Holds one end of a condenser's 30 copper tubes and fixes the condenser between a front frame and a fan shroud. Datum: front lower corner of its inner face; y to the rear, z up, x outward, mm.
- Tubes: expanded in place to 6.75. Rows at y 18.8, 40.5 and 62.1, ten each at a pitch of 25, lowest at z 25.5, 38 and 25.5. They flare from x 7. Vibration must not saw them on an edge.
- Fins bear against the inner face.
- Front frame at y 0 and shroud at y 92: M4 screws at x 10, z 38 and 268.
- Base at z 0, shelf at z 283.
- The fan's nuts, 8 across, stand 2 proud of the shroud at x 1, z 67 and 219; the ends of their M4 screws stand 4.3 proud.
- A pressed-in M5 post at y 76.4, z 193 holds a pipe clip.
- Warm air, some damp; 1,500 a year.

Soft copper against a cut steel edge wears through, so each tube hole gets a collar drawn outward, 2 mm beyond the sheet and rounded where the tube enters. The tube is expanded into it and bears along its length. The collars end 3.2 mm from the inner face, short of the flares.

A laser cannot draw collars. A turret punch makes hole and collar on one machine, without a dedicated die for the plate. The sheet is galvanised steel, 1.2 mm, which needs no paint in damp air.

Flanges 18 wide fold outward at front and rear, away from the fins. They make a channel 92 deep that spans from frame to shroud, with four clinch nuts for the screws. The plate fills the height from base to shelf, so air cannot pass beside the fins.

Two notches, 12 mm wide and 7 deep, clear the fan's nuts and the ends of their screws.

The part in FreeCAD (millimetres):

```python
"""Right end plate."""

import math
import FreeCAD as App
import Part
from FreeCAD import Vector

T = 1.2  # panels, frames, deck and tank; inside bend radius one thickness
THICK = 2  # base, shelf and brackets
CLINCH = {3: (4.2, 6.3, 1.5), 4: (5.4, 7.9, 2), 5: (6.4, 8.7, 2), 6: (8.7, 11, 4)}  # clinch nuts: hole, body, height
BODY_Y = 220
FOOT_H = 25
FLOOR = FOOT_H + THICK
MAGNET_H = 11.5
FRAME_Y = BODY_Y - T - MAGNET_H
INNER_Y = FRAME_Y - T
BAY_FLOOR = 312
FIN_PITCH = 2.5
FIN_Z = 40
FIN_STACKS, FIN_COUNT = 4, 15  # the fins leave the press in counted stacks, which are laced one after the other
TUBE_PITCH, TUBE_ROWS, ROW_TUBES = 25, 3, 10
ROW_PITCH = TUBE_PITCH * math.sin(math.radians(60))
FIN_Y = -INNER_Y + 8
CONDENSER_X, CONDENSER_D, END_FLANGE, CONDENSER_SCREW_X = FIN_STACKS * FIN_COUNT * FIN_PITCH / 2, 92, 18, 85
SHROUD_Y = -INNER_Y + CONDENSER_D
EXPANDED_D = 6.75
COLLAR_H = 2  # the end plates carry each tube in a drawn collar, so that no cut edge bears on it
FAN_Z = 170
FAN_HOLES = 152
CLIP_POST_D = 7.1
LOOP_Y, LOOP_Z = (-40, -110), (222, 100, 205)  # the discharge line's two loops take up the compressor's shaking
LINE_CLIP_UP = 22  # beyond them a P-clip holds it to a post on the condenser's end plate
P_CLIP_HX = 11.5
CONDENSER_SCREW_Z = (65, 295)
RIGHT = Vector(1, 0, 0)
BACK = Vector(0, 1, 0)
SIDES = (1, -1)

END_PLATE_AT = Vector(CONDENSER_X, -INNER_Y, FLOOR)
TUBES = [(FIN_Y + (row + 0.5) * ROW_PITCH, FIN_Z + TUBE_PITCH * (k + 1 if row % 2 else ROW_TUBES - k - 0.5))
         for row in reversed(range(TUBE_ROWS)) for k in range(ROW_TUBES)]

LINE_BEND = Vector(CONDENSER_X, LOOP_Y[1], LOOP_Z[2])
LINE_SLANT = (Vector(CONDENSER_X, *TUBES[0]) - LINE_BEND).normalize()
LINE_POST_AT = LINE_BEND + LINE_SLANT * LINE_CLIP_UP + RIGHT.cross(LINE_SLANT) * P_CLIP_HX


def block(inset, radius):
    """The end plate's envelope, set in from its outer faces, with the two bends rounded."""
    height = BAY_FLOOR - THICK - FLOOR
    box = Part.makeBox(END_FLANGE, CONDENSER_D - 2 * inset, height, END_PLATE_AT + Vector(inset, inset, 0))
    bends = [e for e in box.Edges
             if abs(e.Length - height) < 0.01 and abs(e.CenterOfMass.x - CONDENSER_X - inset) < 0.01]
    return box.makeFillet(radius, bends)


def make_right_end_plate():
    x, r = CONDENSER_X, EXPANDED_D / 2
    plate = block(0, 2 * T).cut(block(T, T))

    collars = [Part.makeCylinder(r + T / 2, T + COLLAR_H, Vector(x, y, z), RIGHT) for y, z in TUBES]
    bores = [Part.makeCylinder(r, T + COLLAR_H + 2, Vector(x - 1, y, z), RIGHT) for y, z in TUBES]
    plate = plate.multiFuse(collars).cut(bores).removeSplitter()
    # rounded where the sheet turns into the collar
    mouths = [e for e in plate.Edges if type(e.Curve) is Part.Circle and abs(e.CenterOfMass.x - x) < 0.01]
    plate = plate.makeFillet(T / 2, mouths)

    cuts = [Part.makeCylinder(CLIP_POST_D / 2, T + 2, LINE_POST_AT - RIGHT, RIGHT)]
    for z in CONDENSER_SCREW_Z:  # through both flanges
        cuts.append(Part.makeCylinder(CLINCH[4][0] / 2, CONDENSER_D + 2,
                                      Vector(CONDENSER_SCREW_X, -INNER_Y - 1, z), BACK))
    for s in SIDES:  # round the fan's nuts
        cuts.append(Part.makeBox(12, 14, 12, Vector(FAN_HOLES / 2 - 6, SHROUD_Y - 7, FAN_Z + s * FAN_HOLES / 2 - 6)))
    return plate.cut(cuts).removeSplitter().translated(-END_PLATE_AT)


result = make_right_end_plate()
Part.show(result)
```
